This part joins the rear of a 125 mm bore air cylinder to a steel boss that carries its pivot eye. On the cylinder's axis, the rear cap is 140 mm square with 14 mm corner radii, has a centring boss 60 mm across and 6 mm high, and four M12 threads, 20 mm deep, on a 110 mm square; from the other side comes the pivot boss, with a 60 mm spigot 8 mm long behind a 72 mm flange, to be joined permanently. Up to 10 kN of thrust passes through, almost never any pull, and 60 sets a year are built.

One hole can centre both neighbours. It is 60.3 mm across; the cylinder's boss enters from one side and the pivot boss's spigot from the other. Together they need 6 + 8 = 14 mm, so 15.88 mm plate lets both seat fully with 1.9 mm between them.

The outline follows the cap: 140 mm square with 14 mm corners. Four 13.5 mm holes take M12 screws, and their heads stay well outside the 72 mm flange that is welded on.

The thrust goes straight from the flange through the plate into the cap. On the ring between the hole and the flange's edge, 10 kN presses with about 9 MPa, so strength doesn't set the thickness. S355 is chosen because it welds well to the boss. The plate is cut by laser and the screw holes are drilled in a jig.

The part in build123d (millimetres):

```python
"""Clevis plate."""

from build123d import *

T16 = 15.88
CLEAR = {4: 4.5, 5: 5.5, 6: 6.6, 8: 9, 10: 11, 12: 13.5, 16: 17.5}  # clearance holes
WELD_PLAY = 0.3  # of a round piece in the hole that it is welded into


def corners(x, y):
    return [(-x, -y), (x, -y), (x, y), (-x, y)]


CAP = 140
CAP_SCREWS = corners(55, 55)
CAP_BOSS = (60, 6, 40)  # ISO 15552 centring bosses: diameter, height at the rear and at the front
DOWN = (Align.CENTER, Align.CENTER, Align.MAX)


def drill(places, diameter, depth=None):
    """Holes down from each place; without a depth, through all in both directions."""
    with Locations(*places):
        Cylinder(diameter / 2, depth or 4000, align=DOWN if depth else Align.CENTER, mode=Mode.SUBTRACT)


with BuildPart() as plate:
    with BuildSketch():
        RectangleRounded(CAP, CAP, 14)
    extrude(amount=T16)
    drill([(0, 0)], CAP_BOSS[0] + WELD_PLAY)  # takes the cylinder's rear boss from one side and the clevis boss from the other
    drill(CAP_SCREWS, CLEAR[12])

result = plate.part
```
